- Cylinder and frame of a three-jaw air gripper; 10 bar, 5 to 60 °C; 600 a year.
- Datum: base face and axis; angles from the normal of the first air port's face.
- Piston: 63 mm bore, upper stop at 26.5. Its magnet, Ø61/54, stands 2.5 above the stop face.
- Stem: Ø16, in a bush 16 × 18 × 8 and a seal 22 × 16 × 3. Side load 3.7 kN.
- Guide plate: underside at 35, centre hole Ø29. Four M5 screws on Ø88 at 60, 120, 240, 300°; two 4 mm dowels on Ø74 at 0, 210°. The stem's head comes down to 41.
- Base cap: flange Ø82.34 × 4, O-ring 62.5 × 1.5 on a Ø62.9 spigot, seven M4 screws on Ø72 at 0, 55, 105, 155, 205, 255, 305°.
- Adapter: three M5 through bolts on Ø90 at 90, 210, 330°; two 5 mm dowels on Ø91 at 120, 300°.
- Two G1/8 ports; two slot-mounted magnetic switches, whose slots run on past a flat on the cap, 39.2 from the axis, and into a notch under the plate.
- Four M3 × 4 plugs on washers 5.5 × 3.1 × 0.5 shut two cross drillings and two direct feeds in the first port's face; the cap's flange shuts two upright galleries on an O-ring 3 × 1.5 each.

The stem's side load needs bore and bush on one axis, so I turn both seats in one chucking from 6061-T6 bar; holes, flats and ports are milled. Hard anodising gives the bore a wearing surface.

The top wall is solid. Its Ø28 boss rises to 40, into the plate's hole and 1 mm short of the stem's head, and holds bush and seal. The bush's seat ends at 34.9, so an 8 mm bush stays 0.4 mm behind the piston's stop. A ring pocket 3 mm deep clears the magnet by 0.5 mm.

Two flats 44 mm from the axis give the ports square faces. The switch slots share the second one, with 8 mm of wall between slot floor and bore. Upright galleries and cross drillings lead the air to both ends of the bore.

The tight spot is the mounting hole beside the first port. I make these holes 5.3 mm, which leaves a wall of 1.5 mm to the port's thread. Toward the cap's seat all three holes leave less, 1.15 mm over the lowest 4.2 mm and 0.65 mm at the chamfered edge, but no air presses there.

The model, in build123d:

```python
"""Body."""

from math import cos, radians, sin, tan
from build123d import *

DIAMETER = 100
JAW_ANGLES = (0, 120, 240)
GAP_ANGLES = tuple(a + 60 for a in JAW_ANGLES)
EDGE = 0.3
LEAD = 0.5  # lead-in chamfers
M3 = (3, 0.5, 2.5)
M4 = (4, 0.7, 3.3)
M5 = (5, 0.8, 4.2)
G1_8 = (9.728, 0.907, 8.8)  # ISO 228 pipe thread
DRILL_POINT = 140
BODY_H = 35
BODY_TURN = -30  # GAP_ANGLES, SCREW_ANGLES and DOWEL_ANGLES count from the first jaw, which stands at 30 from the first port's normal
FLAT_X = 44
BORE = 63
CEILING_Z = 26.5  # the piston's upper stop
BORE_LEAD = (1.1, 2.2)  # across and along, wider than the piston seal's free lips
POCKET_D, POCKET_DEPTH, POCKET_CORNER = 62.4, 3, 1  # a ring in the ceiling, which the magnet enters
GUIDE_BOSS_D, GUIDE_BOSS_TOP, GUIDE_BOSS_ROOT = 28, 40, 0.8  # holds bush and rod seal
THROAT_D = 16.4
BUSH_D = 18
BUSH_TOP = 34.9
ROD_SEAL_D = 22
ROD_GROOVE_W = 3.15
ROD_GROOVE_Z = 35.8
CAP_SEAT_D, CAP_SEAT_Z = 82.4, 4.2
CAP_RING_SEAT_D, CAP_RING_SEAT_H, CAP_RING_LEAD = BORE + 2 * BORE_LEAD[0], 2.2, (0.4, 0.7)  # squeezes the O-ring on the cap's spigot
MOUNT_R = 45
BODY_MOUNT_D = 5.3  # ISO 273 fine, which leaves a wall of 1.5 to port A
BASE_PIN_R, BASE_PIN_ANGLES, BASE_PIN_D, BASE_PIN_DEPTH = 45.5, (120, 300), 5, 7  # H7, for ISO 8734 dowels
SCREW_R, SCREW_ANGLES = 44, (30, 90, 210, 270)
SCREW_THREAD = 11
SCREW_DRILLED = 13.5
DOWEL_R = 37
DOWEL_ANGLES = (180, 330)
DOWEL_D = 4
DOWEL_DEPTH = 6.5
DOWEL_PRESS = 0.02  # the body's holes are reamed so much under size
REAM_STOCK, PIN_ROOM = 0.2, 1.5  # a reamed hole is drilled so much smaller and deeper
PORT_Y, PORT_A_Z = 13.5, 19
PORT_B_Z, PORT_THREAD, PORT_DRILLED = 26.5, 7, 9
PLUG_Y, PLUG_ZS = 14, (9, 29)
PLUG_SEAT_D, PLUG_SEAT_DEPTH = 6, 4
PLUG_THREAD = 5.5
GALLERY_X, GALLERY_D, GALLERY_TOP = 34.8, 3, 30.5
INTO_BORE, INTO_GALLERY, INTO_POCKET = 18, 11, 19  # depths of the drillings from the flats
FEED_SEAT_D, FEED_SEAT_H = 6.1, 1.2
SWITCH_YS = (1, -7.5)
SWITCH_MOUTH, SWITCH_W, SWITCH_DEPTH, SWITCH_LIP = 5.2, 6.5, 4.5, 1.5
CAP_SCREW_R, CAP_SCREW_ANGLES = 36, (0, 55, 105, 155, 205, 255, 305)  # uneven, so that it fits one way only
CAP_SCREW_THREAD = 9.5
CAP_SCREW_DRILLED = 11.6
UP = (Align.CENTER, Align.CENTER, Align.MIN)
DOWN = (Align.CENTER, Align.CENTER, Align.MAX)
FRONT_FLAT = Plane((FLAT_X, 0, 0), x_dir=(0, 1, 0), z_dir=(1, 0, 0))
REAR_FLAT = Plane((-FLAT_X, 0, 0), x_dir=(0, -1, 0), z_dir=(-1, 0, 0))


def polar(radius, angles, turn=0):
    """Points on a circle, for a piece that stands turned by turn."""
    return [(radius * cos(radians(a - turn)), radius * sin(radians(a - turn))) for a in angles]


def facing(z, way):
    """A level face that looks up (1) or down (-1), with the piece's own x."""
    return Plane((0, 0, z), x_dir=(1, 0, 0), z_dir=(0, 0, way))


GALLERIES = [(GALLERY_X, -PLUG_Y), (GALLERY_X, PLUG_Y)]
PLUG_PLACES = [(y, z) for y in (-PLUG_Y, PLUG_Y) for z in PLUG_ZS]
PLUG_DRILLED = dict(zip(PLUG_PLACES, (INTO_BORE, INTO_GALLERY, INTO_GALLERY, INTO_POCKET)))


def drilled(d, depth, sized=None, chamfer=0):
    """The room of a blind hole down from z = 0; sized is (diameter, depth) of its thread or reamed part."""
    top, end = sized or (d, depth)
    outline = [(0, 0), (top / 2 + chamfer, 0), (top / 2, -chamfer), (top / 2, -end), (d / 2, -end), (d / 2, -depth),
               (0, -depth - d / 2 / tan(radians(DRILL_POINT / 2)))]
    return turned(list(dict.fromkeys(outline)))


def tapped(thread, thread_depth, depth, chamfer=EDGE):
    return drilled(thread[2], depth, (thread[0], thread_depth), chamfer)


def reamed(d, depth, over=0):
    return drilled(d - REAM_STOCK, depth + PIN_ROOM, (d + over, depth), EDGE)


def turned(outline):
    """A solid of revolution about z from its (radius, z) corners."""
    with BuildPart(mode=Mode.PRIVATE) as solid:
        with BuildSketch(Plane.XZ):
            Polygon(*outline, align=None)
        revolve(axis=Axis.Z)
    return solid.part


def cut_at(plane, points, room):
    """Sinks a hole's room into the piece at each point of a face."""
    with Locations(*[plane.location * Pos(*p) for p in points]):
        add(room, mode=Mode.SUBTRACT)


def mirrored(points):
    """Plan points as they lie on a face that looks down."""
    return [(x, -y) for x, y in points]


r, bore, boss, bush, throat = DIAMETER / 2, BORE / 2, GUIDE_BOSS_D / 2, BUSH_D / 2, THROAT_D / 2
ring, ring_z, groove_top = CAP_RING_SEAT_D / 2, CAP_SEAT_Z + CAP_RING_SEAT_H, ROD_GROOVE_Z + ROD_GROOVE_W
top, base, seat = facing(BODY_H, 1), facing(0, -1), facing(CAP_SEAT_Z, -1)
with BuildPart() as body:
    # Outside, boss, rod seal groove, seat of the bush, cylinder, O-ring seat and cap seat
    with BuildSketch(Plane.XZ) as section:
        Polygon((CAP_SEAT_D / 2 + LEAD, 0), (r - LEAD, 0), (r, LEAD), (r, BODY_H - EDGE), (r - EDGE, BODY_H),
                (boss, BODY_H), (boss, GUIDE_BOSS_TOP - LEAD), (boss - LEAD, GUIDE_BOSS_TOP),
                (throat + LEAD, GUIDE_BOSS_TOP), (throat, GUIDE_BOSS_TOP - LEAD), (throat, groove_top),
                (ROD_SEAL_D / 2, groove_top), (ROD_SEAL_D / 2, ROD_GROOVE_Z), (throat, ROD_GROOVE_Z),
                (throat, BUSH_TOP), (bush, BUSH_TOP), (bush, CEILING_Z + LEAD), (bush + EDGE, CEILING_Z),
                (bore, CEILING_Z), (bore, ring_z + BORE_LEAD[1]), (ring, ring_z), (ring, CAP_SEAT_Z + CAP_RING_LEAD[1]),
                (ring + CAP_RING_LEAD[0], CAP_SEAT_Z), (CAP_SEAT_D / 2, CAP_SEAT_Z), (CAP_SEAT_D / 2, LEAD), align=None)
        fillet(section.vertices().sort_by_distance((boss, BODY_H, 0))[0], GUIDE_BOSS_ROOT)
    revolve(axis=Axis.Z)
    # Pocket for the magnet
    with BuildSketch(Plane.XZ) as pocket:
        with Locations((boss, CEILING_Z)):
            Rectangle(POCKET_D / 2 - boss, POCKET_DEPTH, align=(Align.MIN, Align.MIN))
        fillet(pocket.vertices().group_by(Axis.Y)[-1], POCKET_CORNER)
    revolve(axis=Axis.Z, mode=Mode.SUBTRACT)
    Box(2 * FLAT_X, 2 * DIAMETER, GUIDE_BOSS_TOP, align=UP, mode=Mode.INTERSECT)
    # Mounting bolts and dowels
    with Locations(*polar(MOUNT_R, GAP_ANGLES, BODY_TURN)):
        Cylinder(BODY_MOUNT_D / 2, BODY_H, align=UP, mode=Mode.SUBTRACT)
    cut_at(base, mirrored(polar(BASE_PIN_R, BASE_PIN_ANGLES)), reamed(BASE_PIN_D, BASE_PIN_DEPTH))
    # Screws and dowels of the guide plate, screws of the cap
    cut_at(top, polar(SCREW_R, SCREW_ANGLES, BODY_TURN), tapped(M5, SCREW_THREAD, SCREW_DRILLED))
    cut_at(top, polar(DOWEL_R, DOWEL_ANGLES, BODY_TURN), reamed(DOWEL_D, DOWEL_DEPTH, -DOWEL_PRESS))
    cut_at(seat, mirrored(polar(CAP_SCREW_R, CAP_SCREW_ANGLES)), tapped(M4, CAP_SCREW_THREAD, CAP_SCREW_DRILLED))
    # Upright galleries, which the cap's flange shuts on an O-ring each
    cut_at(seat, GALLERIES, drilled(GALLERY_D, GALLERY_TOP - CAP_SEAT_Z, (FEED_SEAT_D, FEED_SEAT_H)))
    # Cross drillings and direct feeds, each with the seat of its plug
    for place, depth in PLUG_DRILLED.items():
        cut_at(FRONT_FLAT, [place], tapped(M3, PLUG_SEAT_DEPTH + PLUG_THREAD, depth, 0))
        with Locations(FRONT_FLAT.location * Pos(*place)):
            Cylinder(PLUG_SEAT_D / 2, PLUG_SEAT_DEPTH, align=DOWN, mode=Mode.SUBTRACT)
    # G1/8 ports
    cut_at(FRONT_FLAT, [(-PORT_Y, PORT_A_Z)], tapped(G1_8, PORT_THREAD, PORT_DRILLED))
    cut_at(REAR_FLAT, [(-PORT_Y, PORT_B_Z)], tapped(G1_8, PORT_THREAD, PORT_DRILLED))
    cut_at(REAR_FLAT, [(-PORT_Y, PORT_B_Z)], drilled(M3[2], INTO_BORE))
    # Switch slots
    for width, below in ((SWITCH_MOUTH, 0), (SWITCH_W, SWITCH_LIP)):
        with BuildSketch(REAR_FLAT.offset(-below)):
            with Locations(*[(-y, BODY_H / 2) for y in SWITCH_YS]):
                Rectangle(width, BODY_H)
        extrude(amount=below - SWITCH_DEPTH, mode=Mode.SUBTRACT)

result = body.part
```
